This cover closes the fixed metacarpal that carries a robotic hand's ring finger. Datum: centre of the finger's ball; x to the fingertip, y to the thumb, z out of the palm.
- Seat at z = 4, top no higher than z = 11.
- Metacarpal: M2 threads at (−11.5, ±6.7), 2 mm dowel holes at (−15.3, ±6.6). From its back, M2 screws come up at (−41.2, −3.2), (−46, 3.9) and (−29.7, 15.4).
- The ball's upper flat is at z = 4; its 2 mm pin rises to 6.8. The fork sweeps a 9.7 radius.
- The palm's fold axis passes through (−74.3, −22, 0), 35 degrees from x toward the thumb. A palm cover overhangs to 9.8 from that axis, its underside 7 above it.
- Six conduits cross the axis between 44.4 and 54.7 mm from that point.
- Along the axis, from the same point, the little finger's metacarpal ends at 33.7 and folds about the axis by up to 45 degrees. The palm cover's side stands at 61.3.
- A tendon at z = 8.7 pushes its conduit, ending in an upright 3 mm barrel at x = −10.2, with up to 275 N.
- 20 a year.

Three neighbours shape this lid: the finger's ball in front, the palm's overhanging cover behind and the little finger's folding metacarpal beside it. It is milled from 7075, outside first, then the room beneath.

In front, a 3.2 mm wide tongue holds the ball's pin, and a 10.6 radius socket clears the fork. The tendon's mouth is rounded to 5 mm, so its liner can turn in any direction. Dowels line the tongue up with the one below.

Behind, a square edge would run into the overhanging cover. The edge is therefore rounded to an 11 mm radius about the fold axis. The cover's nearest corner is 12.0 from that axis, which leaves 1 mm. Along the axis the lid runs from 34 to 61, which leaves 0.3 mm to the folding metacarpal and 0.3 mm to the cover's side. A window from 42.7 to 55 lets the six conduits through.

The three rear screws come from the back, so the lid has threads for them, drilled through. The roof is 1.8 mm. The nose and a strip along one edge lie 0.4 lower than the rest.

CAD program (OpenSCAD, mm):

```openscad
// Ring lid. The centre of the finger's ball, which is the brief's datum, lies at (95, -11, 11) here; the axes point the same way.

$fn = 96;
eps = 0.01;

FINGER_PITCH = 22;
AXIS_Z = 11;  // knuckles, palm fold and wrist lie at half the palm's thickness
KNUCKLE = [95, -0.5 * FINGER_PITCH];
FOLD_ORIGIN = [20.7, -33];
FOLD_HEADING = 35;
SMALL_PIN_D = 2;
RUN = 0.03;
LOCATE = 0.01;
SCREW = [2.2, 4.1, 2];  // clearance hole, counterbore, head height
BOND = 0.05;
SEAT_D = 3;
SEAT_L = 3.4;
GUIDE_R = 5;  // the round over which a liner turns, and the width of its way
LINER_WAY_W = 1.6;
PALM_T = 22;  // thickness, joint between frame and plates, floor and roof
SPLIT_Z = 15;
SKIN = 1.8;
EDGE_R = 1.5;
METACARPAL_W = 17;
NOSE_X = -7.2;
SOCKET_R = 10.6;
NOSE_SCREW = [-11.5, 6.7];
NOSE_DOWEL = [-15.3, 6.6];  // two line a lid's tongue up with the lower one
DOWEL_DEPTH = 3.1;
RING_STEP_X = -14;  // the ring lid's nose lies lower, and a ledge along its edge
RING_LEDGE_X = -23.5;
RING_LEDGE_W = 2.2;
RING_STEP_DEPTH = 0.4;
TONGUE_W = 3.2;
TONGUE_TIP = 2.4;
TONGUE_IN = 4.1;
TONGUE_OUT = 10.6;
TONGUE_ROOT_R = 2.5;
TONGUE_CORD_Z = 8.7;
TONGUE_PIN_DEPTH = 2.75;
TONGUE_SLOPE_X = -2;
TONGUE_SLOPE = 30;
TRUMPET_X = -1.4;  // where the tendon's hole begins to open all round, and toward the outside; its conduit's seat
ROOF_FLARE_X = -4;
TONGUE_SEAT_X = -10.2;
CONDUIT_SLOT_X = -16.5;
CONDUIT_SLOT_W = 2.1;
ROOM_W = 13.8;
THROAT_X = -17.4;
CLAMP_U = 23.7;
RING_BARREL_U = [34, 61];
RING_WINDOW_U = [42.7, 55];
RING_WINDOW_V = -3.5;
RING_WINDOW_R = 1.6;
BARREL_R = 11;
RING_SCREW = [53.8, -14.2];  // their holes show in the ring lid
BARREL_SCREWS_UV = [[38, 5], [58, 5]];
FAR = 150;

HALF = METACARPAL_W / 2;
ROOF_Z = PALM_T - SKIN;
LID_SEAT_Z = PALM_T - SCREW[2] - 0.1;

function polar(r, angle) = r * [cos(angle), sin(angle)];

// A corner given along (u) and across (v) the palm's hinge.
function fold(u, v, radius = 0) =
    let (p = FOLD_ORIGIN + polar(u, FOLD_HEADING) + polar(v, FOLD_HEADING + 90))
    [p.x, p.y, radius];

// Where a line of constant u crosses y.
function fold_at_y(y, u, radius = 0) =
    fold(u, (y - FOLD_ORIGIN.y - u * sin(FOLD_HEADING)) / cos(FOLD_HEADING), radius);

function unit(v) = v / norm(v);
function xy(p) = [p.x, p.y];

// The points that round corner p between its neighbours a and b.
function corner(a, p, b, steps = 24) =
    let (r = len(p) > 2 ? p[2] : 0)
    r == 0 ? [xy(p)] :
    let (
        back = unit(xy(a) - xy(p)),
        on = unit(xy(b) - xy(p)),
        angle = acos(back * on),
        centre = xy(p) + unit(back + on) * r / sin(angle / 2),
        first = xy(p) + back * r / tan(angle / 2) - centre,
        start = atan2(first.y, first.x),
        sweep = -sign(cross(back, on)) * (180 - angle)
    )
    [for (i = [0:steps]) centre + polar(r, start + sweep * i / steps)];

// A face through corners [x, y] or [x, y, radius].
module outline(points) {
    n = len(points);
    polygon([for (k = [0:n - 1]) each corner(points[(k + n - 1) % n], points[k], points[(k + 1) % n])]);
}

// A slot along x between two centres.
module slot(x0, x1, width) {
    hull()
        for (x = [x0, x1])
            translate([x, 0]) circle(d = width);
}

// Extrudes a sketch in x, y between two heights.
module plan(z0, z1) {
    translate([0, 0, z0]) linear_extrude(z1 - z0) children();
}

// Extrudes a sketch in x, z across the piece.
module side(width) {
    rotate([90, 0, 0]) linear_extrude(width, center = true) children();
}

// A way along x that opens toward +x in a round, over which what runs in it may leave in any direction.
module trumpet(d, lead, length) {
    rotate([0, 90, 0])
        rotate_extrude()
            polygon([
                [0, -lead],
                [d / 2, -lead],
                for (i = [0:32])
                    let (a = asin(length / GUIDE_R) * i / 32)
                    [d / 2 + GUIDE_R * (1 - cos(a)), GUIDE_R * sin(a)],
                [0, length]
            ]);
}

// The blade above the knuckle ball.
module tongue() {
    reach = SOCKET_R - TONGUE_ROOT_R + 0.02;
    bearing = 180 - asin((TONGUE_W / 2 + TONGUE_ROOT_R - 0.01) / reach);
    plan(TONGUE_IN, TONGUE_OUT + 0.1) {
        difference() {
            polygon([
                [-SOCKET_R - 0.5, TONGUE_W],
                polar(SOCKET_R + 0.5, bearing),
                polar(reach, bearing),
                polar(reach, -bearing),
                polar(SOCKET_R + 0.5, -bearing),
                [-SOCKET_R - 0.5, -TONGUE_W]
            ]);
            for (turn = [bearing, -bearing])
                translate(polar(reach, turn)) circle(TONGUE_ROOT_R);
        }
        slot(-SOCKET_R, TONGUE_TIP - TONGUE_W / 2, TONGUE_W);
    }
}

// The tongue's slope, its pin hole, its conduit's seat, and the way of the knuckle's tendon, whose mouth is round wherever the liner bears.
module tongue_cuts() {
    slope = polar(2 * TONGUE_W, TONGUE_SLOPE);
    translate([TONGUE_SLOPE_X, 0, TONGUE_OUT])
        side(2 * TONGUE_W)
            polygon([[0, 0], [slope.x, -slope.y], [slope.x, 1], [0, 1]]);
    plan(TONGUE_CORD_Z - 1.1, AXIS_Z + 1)
        slot(CONDUIT_SLOT_X + 1, TONGUE_SEAT_X, CONDUIT_SLOT_W);
    translate([TONGUE_SEAT_X, 0, TONGUE_CORD_Z - SEAT_L / 2])
        cylinder(d = SEAT_D + BOND, h = 2 * SEAT_L);
    translate([TRUMPET_X, 0, TONGUE_CORD_Z])
        trumpet(LINER_WAY_W, TRUMPET_X - TONGUE_SEAT_X, TONGUE_TIP - TRUMPET_X + 0.2);
    side(LINER_WAY_W - 0.04)
        difference() {
            translate([ROOF_FLARE_X, TONGUE_CORD_Z + 0.1])
                square([TONGUE_TIP - ROOF_FLARE_X, AXIS_Z - TONGUE_CORD_Z - 0.1]);
            translate([ROOF_FLARE_X, TONGUE_CORD_Z + LINER_WAY_W / 2 + GUIDE_R])
                circle(GUIDE_R - 0.02);
        }
    translate([0, 0, TONGUE_IN - eps])
        cylinder(d = SMALL_PIN_D + RUN, h = TONGUE_PIN_DEPTH + eps);
}

// Holes for the nose's cap screws and dowels.
module nose_holes() {
    for (way = [1, -1]) {
        translate([NOSE_SCREW.x, way * NOSE_SCREW.y, 0]) {
            cylinder(d = SCREW[0], h = PALM_T);
            translate([0, 0, LID_SEAT_Z]) cylinder(d = SCREW[1], h = 8);
        }
        translate([NOSE_DOWEL.x, way * NOSE_DOWEL.y, SPLIT_Z - eps])
            cylinder(d = SMALL_PIN_D + LOCATE, h = DOWEL_DEPTH + eps);
    }
}

RING_OUTLINE = [
    fold(RING_BARREL_U[0], BARREL_R),
    fold(RING_WINDOW_U[0], BARREL_R),
    fold(RING_WINDOW_U[0], RING_WINDOW_V, RING_WINDOW_R),
    fold(RING_WINDOW_U[1], RING_WINDOW_V, RING_WINDOW_R),
    fold(RING_WINDOW_U[1], BARREL_R),
    fold(RING_BARREL_U[1], BARREL_R, 1),
    fold_at_y(KNUCKLE.y + HALF, RING_BARREL_U[1], 4),
    KNUCKLE + [NOSE_X, HALF],
    KNUCKLE + [NOSE_X, -HALF],
    fold_at_y(KNUCKLE.y - HALF, RING_BARREL_U[0])
];

// The room runs out into the window, whose sides it continues.
RING_ROOM = [
    fold(RING_WINDOW_U[0], RING_WINDOW_V + RING_WINDOW_R),
    fold(RING_WINDOW_U[0] + 1, 0),
    fold(RING_WINDOW_U[1] - 1, 0),
    fold(RING_WINDOW_U[1], RING_WINDOW_V + RING_WINDOW_R),
    fold_at_y(KNUCKLE.y + ROOM_W / 2, RING_WINDOW_U[1], 2),
    [KNUCKLE.x + THROAT_X, KNUCKLE.y + ROOM_W / 2, 1.6],
    [KNUCKLE.x + THROAT_X, KNUCKLE.y - ROOM_W / 2, 1.6],
    fold_at_y(KNUCKLE.y - ROOM_W / 2, RING_WINDOW_U[0], 4)
];

// Rounds the upper edge along the -y flank.
module edge_round() {
    translate([0, KNUCKLE.y - HALF + EDGE_R, PALM_T - EDGE_R])
        rotate([90, 0, 90])
            linear_extrude(FAR)
                difference() {
                    translate([-EDGE_R - 1, 0]) square(EDGE_R + 1);
                    circle(EDGE_R);
                }
}

// Rounds the hinge knuckles of a metacarpal's lid.
module barrel_top() {
    translate([FOLD_ORIGIN.x, FOLD_ORIGIN.y, AXIS_Z])
        rotate([0, 0, FOLD_HEADING])
            translate([CLAMP_U, 0, 0])
                rotate([90, 0, 90])
                    linear_extrude(RING_BARREL_U[1] + 1 - CLAMP_U)
                        difference() {
                            square(2 * BARREL_R);
                            circle(BARREL_R, $fn = 192);
                        }
}

module ledge() {
    plan(PALM_T - RING_STEP_DEPTH, PALM_T + 1)
        outline([
            [RING_STEP_X, -FAR],
            [FAR, -FAR],
            [FAR, FAR],
            [RING_LEDGE_X, FAR],
            [RING_LEDGE_X, HALF - RING_LEDGE_W, 1.1],
            [RING_STEP_X, HALF - RING_LEDGE_W]
        ]);
}

module ring_lid() {
    difference() {
        union() {
            difference() {
                plan(SPLIT_Z, PALM_T) outline(RING_OUTLINE);
                edge_round();
                barrel_top();
                plan(SPLIT_Z - 1, ROOF_Z) outline(RING_ROOM);
                translate(KNUCKLE) {
                    cylinder(r = SOCKET_R, h = PALM_T + 1, $fn = 192);
                    plan(SPLIT_Z - 1, ROOF_Z) slot(THROAT_X - 1, CONDUIT_SLOT_X, TONGUE_W);
                }
            }
            translate([KNUCKLE.x, KNUCKLE.y, AXIS_Z]) tongue();
        }
        translate([KNUCKLE.x, KNUCKLE.y, AXIS_Z]) tongue_cuts();
        translate(KNUCKLE) {
            nose_holes();
            ledge();
        }
        for (at = [RING_SCREW, for (uv = BARREL_SCREWS_UV) xy(fold(uv[0], uv[1]))])
            translate([at.x, at.y, SPLIT_Z - 1]) cylinder(d = 2, h = PALM_T);
    }
}

ring_lid();
```
